- Carries current from one end of an LR1 cell to a soldered lead, in a toy's plastic battery box. The same piece serves both poles.
- Datum: floor and centre line of the slot that holds it.
- Slot: 7.6 mm wide, 7.2 mm high, open at the top, and 0.32 mm thick at the floor, widening to 0.39 mm. Its front is open over the middle 5.2 mm, where the pip or the spring reaches in.
- Cell axis: 6.4 mm above the floor. The plus pip is about 4 mm across; at the minus end a 5 mm coil spring is soldered on.
- The lead arrives over the slot's top from one side, about 7 mm off the centre line. The box's roof is 10.2 mm above the floor there, and its end wall is about 0.14 mm behind the plate.
- It is wired first, then pushed in, and must not work loose.
- 0.27 A with the motor stalled.
- 200,000 a year.

A flat plate is enough, because the spring at the minus end supplies all the contact force. It is stamped from 0.3 mm brass, pierced and then blanked, and nickel plated for contact and solder.

The plate is 7 mm wide and 9.8 mm high, so it backs the whole pip and the whole 5 mm spring round an axis at 6.4 mm. It enters the slot freely. A barb on each edge then widens it to 7.68 mm, and the barbs bite into the slot's sides by 0.04 mm each.

The solder tail leaves at the top, from 7.4 mm up, just over the slot's wall, and stays 0.4 mm under the roof. It is 2.4 mm wide and reaches 8.4 mm from the centre line, with a 1 mm hole for the lead. The lead can thus be soldered on the bench and still clear the plastic when the plate goes in. It must be soldered from the cell's side, with its end and the solder flush at the back, as the end wall leaves only about 0.14 mm there.

The model, in build123d:

```python
"""Cell contact, drawn lying flat: x runs across from the slot's centre line, y up from its floor."""

from math import atan2, cos, tan
from build123d import *

GRIP = 0.08
PLAN = Plane.XY
CONTACT_T = 0.3
CONTACT_W = 7
CONTACT_H = 9.8
CONTACT_SLOT = (7.6, 8.4)
CONTACT_TAIL, CONTACT_EYE = (8.4, 2.4), 1  # reach and width of the solder tail, and its hole


def outline(corners, inset=0.0, r=0.0):
    """A sketch through corners (a, b) or (a, b, radius), drawn in by inset."""
    points = [Vector(c[0], c[1]) for c in corners]
    rings = list(zip(points[-1:] + points[:-1], points, points[1:] + points[:1]))
    way = 1 if sum(p.cross(q).Z for _, p, q in rings) > 0 else -1
    path = []
    for corner, (before, p, after) in zip(corners, rings):
        a, b = (p - before).normalized(), (after - p).normalized()
        half = atan2(a.cross(b).Z, a.dot(b)) / 2
        left, hand = Vector(-(a + b).Y, (a + b).X).normalized(), 1 if half > 0 else -1
        p += left * (way * inset / cos(half))
        radius = corner[2] if len(corner) > 2 else r
        if radius:
            radius = max(radius - inset * way * hand, 0.1)
            run = radius * tan(abs(half))
            path.append((p - a * run, p + left * (hand * radius * (1 / cos(half) - 1)), p + b * run))
        else:
            path.append((p,))
    edges = []
    for here, following in zip(path, path[1:] + path[:1]):
        if len(here) == 3:
            edges.append(Edge.make_three_point_arc(*here))
        edges.append(Edge.make_line(here[-1], following[0]))
    return Face(Wire(edges))


def turn(plane, at, steps, mode=Mode.ADD):
    """Revolves steps (diameter, height) about the plane's normal through at."""
    half = [(0, steps[0][1]), *steps, (0, steps[-1][1])]
    section = Face(Wire.make_polygon([plane.from_local_coords((at[0], at[1] - d / 2, height)) for d, height in half]))
    revolve(section, Axis(plane.from_local_coords(tuple(at)), plane.z_dir), mode=mode)


def prism(plane, sketch, start, end, mode=Mode.ADD):
    extrude(plane.offset(start) * sketch, end - start, dir=plane.z_dir, mode=mode)


CUT = Mode.SUBTRACT


def contact_outline():
    """A plate with a barb on each edge, and a solder tail that reaches over the slot's wall to the side that the lead comes from."""
    half, barb, (reach, width) = CONTACT_W / 2, (CONTACT_SLOT[0] + GRIP) / 2, CONTACT_TAIL
    edge = [(half, 0, 0.8), (half, 2.4), (barb, 4), (barb, 5), (half, 5.4)]
    tail = [(half, CONTACT_H, 0.8), (-reach, CONTACT_H, 1), (-reach, CONTACT_H - width, 1), (-half, CONTACT_H - width)]
    return [(x, y, *(r or [0.2])) for x, y, *r in edge + tail + [(-x, *rest) for x, *rest in edge[::-1]]]


CONTACT_EYE_AT = (CONTACT_TAIL[1] / 2 - CONTACT_TAIL[0], CONTACT_H - CONTACT_TAIL[1] / 2)

with BuildPart() as contact:
    prism(PLAN, outline(contact_outline()), 0, CONTACT_T)
    turn(PLAN, CONTACT_EYE_AT, [(CONTACT_EYE, 0), (CONTACT_EYE, CONTACT_T)], CUT)

result = contact.part
```
